Five loose wires, each about 0.6 mm across, run from a robot's tool flange back through a hollow shaft that spins at up to 5,200 rpm relative to the flange. Something that stands still with the flange has to keep them off the shaft. Distances are along the shaft's axis from the point where the wires turn a right angle into the next passage.

- Holder on the flange: bore 4.1 mm, from 70 to 81; the piece is to begin at 78.
- Shaft: bore 4.7 mm, ending at 59.2.
- PTFE-lined bush in the shaft's inner end: bore 4.06 mm, from 10 to 13; it runs on the piece.
- The wires twist with the flange and need room to turn the corner.
- Grease all round; 400 a year.

A plain tube does all of this. The bush and the holder set its outside at 4 mm, which leaves 0.35 all round in the shaft's bore. I take a wall of 0.5: the 3 mm bore has room to spare, since five wires of 0.6 bundle to about 1.6 across and can still twist freely.

It is 70 long. From 78 it runs 8 mm through the holder, enough to glue, then through the shaft and 2 mm past the bush, to end at 8. The bush therefore always runs on full tube, and the wires have 8 mm in which to turn the corner.

Drawn stainless 304 is smooth enough for the PTFE lining and doesn't rust. The tube is sawn to length and tumbled, because a sharp mouth would cut the insulation as the wires twist.

CAD program (CadQuery, mm):

```python
"""Twist tube. z = 0 is its end in the holder, 78 from the point where the wires turn; z runs towards that point."""

import cadquery as cq

J6_OUT_Z = 16
J6_SEAT = 62
WIRE_TUBE = (4, 3)
WIRE_GAP = 8
TWIST_TUBE_L = J6_SEAT + J6_OUT_Z - WIRE_GAP

outer, inner = WIRE_TUBE
tube = cq.Workplane("XY").circle(outer / 2).circle(inner / 2).extrude(TWIST_TUBE_L)

result = tube
```
